An eye joins each end of a prosthetic ankle strut to a cross pin, through a bought spherical bearing with a race of Ø16 × 5 that two spiral rings (0.46 thick, Ø16.7 outside) must retain. Measured along the strut from the pin's centre, the eye lands at 11.5 mm on an aluminium face (at the lower end in a Ø12.4 socket), whose Ø8.5 hole opens to Ø9.8; behind it an M8 × 1 internal thread runs from 14 to 32 mm, and the joint is drawn up to 10 kN. It carries 4.4 kN and some bending at each of 3 million strides, in sweat and road salt, inside a 20 mm fork with 10° of tilt and 13 mm of room beyond the pin; 3,000 are needed a year.

Fatigue where head meets shank governs this part. I turn it from 420 stainless bar, ordered to yield at 860 MPa or more, mill the head 12 mm wide and grind the bearing seat to 15.99 mm.

The head is a ball of 11.2 mm radius running into a cone, which ends in a Ø12.2 foot for the socket. The shoulder presses on the aluminium with 10,000 / 41 = 244 MPa, or 305 when tightening scatter adds a quarter.

The shank is 19 mm long. Its Ø6 waist stretches under preload, at 354 MPa, so that settling does not slacken the joint. It widens through a 3 mm radius and a 0.6 mm blend, cut in one pass, because a step there would start a crack. The M8 thread takes the last 9.5 mm.

Two grooves, 0.6 wide with rounded corners, hold the rings. A 30° mouth at each side leads the bearing in.

The model, in build123d:

```python
"""Eye."""

from math import cos, radians, sin, sqrt, tan
from build123d import *

RACE_W = 5
SEAT_D = 15.99  # 16 M7: a tighter seat would pinch the ball, so the two rings retain the race
CLIP_GROOVE_D, CLIP_GROOVE_W, CLIP_GROOVE_R = 16.7, 0.6, 0.1
HEAD_R, HEAD_W, HEAD_TOP = 11.2, 12, 11
NECK_ANGLE = 35
SHOULDER, SHOULDER_D = 11.5, 12.2  # below the bore; the cone ends in a short round foot
MOUTH_D, MOUTH_ANGLE = 17.8, 30
SHANK_D = 8
SHANK_L = 19
SHANK_CHAMFER = 0.65  # to under the thread's root
WAIST_D, WAIST_END = 6, 9.5
FLARE_R, FLARE_ANGLE, BLEND_R = 3, 60, 0.6
FLARE_D = WAIST_D + 2 * (FLARE_R - (FLARE_R - BLEND_R) * cos(radians(FLARE_ANGLE)))
SHANK_HOLE_D, SHANK_HOLE_L = 3.2, 3.5  # it ends short of the turns that carry the load


def polar(r, angle):
    return r * cos(radians(angle)), r * sin(radians(angle))


def outline(points, plane=Plane.XY):
    """A face through corners (u, v), or (u, v, radius) where they are rounded."""
    with BuildSketch(plane) as face:
        Polygon(*[p[:2] for p in points], align=None)
        for p in points:
            if len(p) > 2:
                fillet(face.vertices().sort_by_distance((*p[:2], 0))[0], p[2])
    return face.sketch


def drilled(d, start, depth):
    """Half the section of a hole that is drilled up along Z, with the drill's point."""
    return outline([(0, start), (d / 2, start), (d / 2, start + depth), (0, start + depth + d / 2 / tan(radians(59)))], Plane.XZ)


NECK_R, NECK_Z = polar(HEAD_R, -NECK_ANGLE)
SHOULDER_R = SHOULDER_D / 2
CONE_END = NECK_Z - (NECK_R - SHOULDER_R) / tan(radians(NECK_ANGLE))
CROWN_R = sqrt(HEAD_R**2 - HEAD_TOP**2)
MOUTH_DEPTH = (MOUTH_D - SEAT_D) / 2 / tan(radians(MOUTH_ANGLE))
SHANK_END = -SHOULDER - SHANK_L
BLEND_CORNER_R = FLARE_D / 2 - BLEND_R * tan(radians(90 - FLARE_ANGLE) / 2)
FLARE = [(WAIST_D / 2, -SHOULDER - (BLEND_CORNER_R - WAIST_D / 2) / tan(radians(FLARE_ANGLE)), FLARE_R), (BLEND_CORNER_R, -SHOULDER, BLEND_R), (SHOULDER_R, -SHOULDER)]
SHANK_PROFILE = [
    (SHANK_D / 2 - SHANK_CHAMFER, SHANK_END), (SHANK_D / 2, SHANK_END + SHANK_CHAMFER),
    (SHANK_D / 2, -SHOULDER - WAIST_END - 2 * SHANK_CHAMFER), (WAIST_D / 2, -SHOULDER - WAIST_END, 1),
    *FLARE, (SHOULDER_R, CONE_END)]

with BuildPart() as eye:
    with BuildSketch(Plane.XZ):  # a ball that runs into a cone
        with BuildLine():
            Polyline((CROWN_R, HEAD_TOP), (0, HEAD_TOP), (0, CONE_END), (SHOULDER_R, CONE_END), (NECK_R, NECK_Z))
            ThreePointArc((NECK_R, NECK_Z), (HEAD_R, 0), (CROWN_R, HEAD_TOP))
        make_face()
    revolve(axis=Axis.Z)
    revolve(outline([(0, SHANK_END), *SHANK_PROFILE, (0, CONE_END)], Plane.XZ), Axis.Z)
    Box(3 * HEAD_R, HEAD_W, -3 * SHANK_END, mode=Mode.INTERSECT)
    half_bore = [(SEAT_D / 2, RACE_W / 2), (CLIP_GROOVE_D / 2, RACE_W / 2, CLIP_GROOVE_R), (CLIP_GROOVE_D / 2, RACE_W / 2 + CLIP_GROOVE_W, CLIP_GROOVE_R),
                 (SEAT_D / 2, RACE_W / 2 + CLIP_GROOVE_W), (SEAT_D / 2, HEAD_W / 2 - MOUTH_DEPTH), (MOUTH_D / 2, HEAD_W / 2), (0, HEAD_W / 2)]
    revolve(outline([(r, -y, *corner) for r, y, *corner in half_bore[::-1]] + half_bore), Axis.Y, mode=Mode.SUBTRACT)
    revolve(drilled(SHANK_HOLE_D, SHANK_END, SHANK_HOLE_L), Axis.Z, mode=Mode.SUBTRACT)

result = eye.part
```
